Along the back of each finger of a therapy glove, ABS rings hold an air bellows. Each ring needs a footing on the cloth, 640,000 a year in all. The cloth is a knit that must stretch freely along the finger, by up to 44%, and rings follow each other every 17.4 mm.

Measured from the cloth, the ring's axis is 10.5 mm up and its outside radius is 10 mm. Its foot is a flat block, 2.4 mm along the finger and 10 mm across, with its underside 1.2 mm up. The ring itself is cut off flat at the same height, where it measures 4.4 mm along the finger. The arching bellows lifts the ring with 12 N at most. Your part goes on while the panel is still flat and open; the rings come after the glove is closed, when no needle can get in.

The ring can't be sewn on once the glove is closed, so the footing is a separate two-hole button. A button sewer tacks it to the flat cloth, and the ring is cemented in later. At 640,000 a year it is injection moulded, in ABS like the ring, so that the two can be cemented.

Both 1.5 mm holes lie on one line across the finger, 5 mm apart. The single tack pins the knit at one place along its length, and the cloth stretches on under the seat. Two rows of holes would lock a patch at each of the rings.

The seat is 4.6 x 12.2 mm, with a 1.2 mm floor. Its ends rise to 2 mm and take the ring's foot with 0.1 mm of play; in between it is hollowed to the ring's curve. A groove 0.3 mm deep sinks the thread, so that the foot sits flat.

CAD program (build123d, mm):

```python
"""Clip seat. A two-hole button whose raised ends take the foot of the clip, which is the ring. The arched bellows lifts it with 12 N at most.

The origin lies on the ring's axis, with X along the finger and Z away from the cloth, so that the cloth is at Z = -10.5."""

from build123d import *

CLIP_D = 20
FOOT = 10.5  # from the bellows' axis down to the cloth
NEEDLE_HOLE, NEEDLE_PITCH, THREAD_GROOVE = 1.5, 5, 0.3
CLIP_SEAT, CLIP_FOOT, SEAT_PLAY = (4.6, 12.2, 1.2, 2), (2.4, 10), 0.1


def needle_holes(rows, thickness, groove=0.0):
    """A pair of holes through a sole at each of the rows, and the groove in which the thread crosses from one to the other."""
    with BuildPart() as part:
        with BuildSketch(Plane.XY.offset(-FOOT)):
            with Locations([(x, side * NEEDLE_PITCH / 2) for x in rows for side in (-1, 1)]):
                Circle(NEEDLE_HOLE / 2)
        extrude(amount=thickness)
        if groove:
            with BuildSketch(Plane.XY.offset(thickness - groove - FOOT)):
                with Locations([(x, 0) for x in rows]):
                    SlotCenterToCenter(NEEDLE_PITCH, NEEDLE_HOLE + 0.2, rotation=90)
            extrude(amount=groove + 0.5)
    return part.part


length, width, floor, height = CLIP_SEAT
with BuildPart() as part:
    with BuildSketch(Plane.XY.offset(floor - FOOT)):
        RectangleRounded(length, width, 1)
        Rectangle(*(size + SEAT_PLAY for size in CLIP_FOOT), mode=Mode.SUBTRACT)
    extrude(amount=height - floor)
    Cylinder(CLIP_D / 2 + SEAT_PLAY, length, rotation=(0, 90, 0), mode=Mode.SUBTRACT)
    with BuildSketch(Plane.XY.offset(-FOOT)):
        RectangleRounded(length, width, 1)
    extrude(amount=floor)
    add(needle_holes([0], floor, THREAD_GROOVE), mode=Mode.SUBTRACT)

result = part.part
```
